- Hollow spindle in a robot's wrist drive. It carries one gear and passes its torque to a sliding tube. Peak 20 N m, about 1,750 rpm.
- Levels in mm along the axis:
  - gear: bore 25, from 30 to 50, shrunk on and keyed
  - ball bearings 30×47×9: 54 to 63 and 144 to 153, put on from the gear's end with a loose spacer between
  - lip seal for Ø35: about 153 to 162
  - the tube's hub: Ø35 mouth from 172, involute spline up to 208, must slide by 1 mm
- A second spindle turns inside: Ø15 up to 66, then Ø18. It runs in a needle bearing 15×21×12 at 52 and a ball bearing 15×24×5 at 191, with a seal 15×24×7 at the end.
- 800 a year, greased.

Torque hardly matters here: 20 N m gives 8 MPa of shear in the plain Ø25 × Ø16 section. Bearings, seals and wear set the shape. 16MnCr5 is turned and drilled, splined on the hobber, case-hardened, and ground on its seats.

Outside, the diameters climb from the gear's end: 25.03 for the shrink fit, 30.01 for the bearings, then a shoulder at 153 up to 34.96 for seal and hub. A snap ring at 54 closes the bearing stack. The spline has 40 teeth of module 0.8. Its Ø33.6 tips pass through the hub's Ø35 mouth, and the teeth are cut 0.06 thin so that the hub slides.

Inside, the bore widens toward the spline, 16, 21, 22 and 24, so the needle bearing goes in from there. The keyseat is only 3.1 deep, for a low key, and leaves 1.4 mm above the bore. A standard 4 mm seat would leave 0.5.

CAD program (CadQuery, mm):

```python
"""Bend spindle."""

import math
import cadquery as cq

KEY = {12: (4, 4, 2.5), 19: (6, 6, 3.5), 25: (8, 5, 3.1), 35: (10, 8, 5)}  # DIN 6885: wide, high, seat; the hollow 25 takes the low form
KEY_L = {12: 14, 25: 18}  # the small key has square ends, and its seat runs out at the shaft's end
BEARING = {"6802": (15, 24, 5), "6902": (15, 28, 7), "6906": (30, 47, 9), "6812": (60, 78, 10)}
SNAP_RING = {  # DIN 9927 and 9928: groove, thick, wide
    15: (14.4, 1, 1.75), 24: (24.8, 1, 1.75), 28: (28.8, 1.2, 2.1), 30: (29, 1.5, 2.3), 47: (48.2, 1.5, 2.3),
}
SLIP = 0.04  # comes off a spigot
PRESS = 0.03  # goes onto a pressed seat
RING_PRESS = 0.01  # comes off the seat of a bearing's outer ring (K6); a bearing that is tight on both rings has C3 play
JOURNAL = 0.01  # goes onto a turned seat of an inner ring (k6)
BEND_SPLINE_PLAY = 0.06

LARGE_SEAT = (30, 50)
LARGE_KEY = LARGE_SEAT[1] - 0.5 - KEY_L[25] / 2
BEND_SEAL = (35, 45, 7)
BEND_BEARINGS, TWIST_BEARING, NEEDLE_AT, NEEDLE = (54, 144), 191, 52, (15, 21, 12)
NEEDLE_SEAT = NEEDLE[1] - 2 * RING_PRESS  # N6, for a drawn cup
TWIST_SEAT = BEARING["6802"][1] - RING_PRESS
BEND_SHOULDER = BEND_BEARINGS[1] + BEARING["6906"][2]
BEND_SPLINE = (190, 208)
RUN_OUT = 8
BEND_LAND = BEND_SPLINE[0] - RUN_OUT
MODULE, TEETH = 0.8, 40

# (diameter, level) from the lower end
OUTSIDE = [
    (24, LARGE_SEAT[0]), (25 + PRESS, LARGE_SEAT[0] + 0.5), (25 + PRESS, LARGE_SEAT[1]), (29, LARGE_SEAT[1]),
    (30 + JOURNAL, LARGE_SEAT[1] + 0.5), (30 + JOURNAL, BEND_SHOULDER), (BEND_SEAL[0] - SLIP, BEND_SHOULDER),
    (BEND_SEAL[0] - SLIP, BEND_LAND - 1.5), (33.6, BEND_LAND), (33.6, BEND_SPLINE[1] - 1.5), (30.6, BEND_SPLINE[1]),
]
INSIDE = [
    (17, LARGE_SEAT[0]), (16, LARGE_SEAT[0] + 0.5), (16, NEEDLE_AT), (NEEDLE_SEAT, NEEDLE_AT), (NEEDLE_SEAT, 65.7),
    (22, 66), (22, TWIST_BEARING), (TWIST_SEAT, TWIST_BEARING), (TWIST_SEAT, BEND_SPLINE[1] - 0.5),
    (TWIST_SEAT + 1, BEND_SPLINE[1]),
]


def polar(r, angle):
    return r * math.cos(math.radians(angle)), r * math.sin(math.radians(angle))


def ring(inner, outer, start, end):
    """A ring along z, between two diameters and two levels."""
    return cq.Workplane("XY", origin=(0, 0, start)).circle(outer / 2).circle(inner / 2).extrude(end - start)


def half_tooth(r):
    """Half the angle that an involute tooth takes at this radius."""
    pitch = MODULE * TEETH / 2

    def roll(radius):
        a = math.acos(min(1, pitch * math.cos(math.radians(20)) / radius))
        return math.tan(a) - a

    return math.degrees((math.pi * MODULE - 2 * BEND_SPLINE_PLAY) / (4 * pitch) + roll(pitch) - roll(r))


def involute(start, end):
    """A spur gear between two levels, with its first tooth along x."""
    pitch = MODULE * TEETH / 2
    root, tip = pitch - 1.25 * MODULE, pitch + MODULE
    low = pitch * math.cos(math.radians(20))
    middle = (low + tip) / 2

    def at(r, side, k):
        return polar(r, 360 * k / TEETH + side * half_tooth(r))

    gear = cq.Workplane("XY", origin=(0, 0, start)).moveTo(*at(root, -1, 0))
    for k in range(TEETH):
        gear = (
            gear.lineTo(*at(low, -1, k))
            .threePointArc(at(middle, -1, k), at(tip, -1, k))
            .threePointArc(at(tip, 0, k), at(tip, 1, k))
            .threePointArc(at(middle, 1, k), at(low, 1, k))
            .lineTo(*at(root, 1, k))
            .threePointArc(at(root, 0, k + 0.5), at(root, -1, k + 1))
        )
    return gear.close().extrude(end - start)


# A turned piece along z
part = (
    cq.Workplane("XZ")
    .polyline([(d / 2, level) for d, level in [*OUTSIDE, *reversed(INSIDE)]])
    .close()
    .revolve(360, (0, 0, 0), (0, 1, 0))
)

# The grooves of the snap rings, and the run-out of the spline
floor, thick, _ = SNAP_RING[30]
part = part.cut(ring(floor, 31, BEND_BEARINGS[0] - thick - 0.1, BEND_BEARINGS[0]))
part = part.cut(ring(29.5, 34.6 + 1, BEND_LAND, BEND_SPLINE[0]).intersect(ring(29.5, 34.6, BEND_LAND, BEND_SPLINE[0])))
floor, thick, _ = SNAP_RING[24]
level = TWIST_BEARING + BEARING["6802"][2]
part = part.cut(ring(23, floor, level, level + thick + 0.1))

# The gaps between the teeth
start, end = BEND_SPLINE[0] - 1, BEND_SPLINE[1] + 1
gaps = (
    cq.Workplane("XY", origin=(0, 0, start))
    .circle(MODULE * (TEETH + 4) / 2)
    .extrude(end - start)
    .cut(involute(start, end))
)
part = part.cut(gaps)

# The keyseat
wide, _, deep = KEY[25]
keyseat = (
    cq.Workplane("YZ", origin=(25 / 2 - deep, 0, LARGE_KEY))
    .slot2D(KEY_L[25], wide, 90)
    .extrude(deep + 1)
)

result = part.cut(keyseat)
```
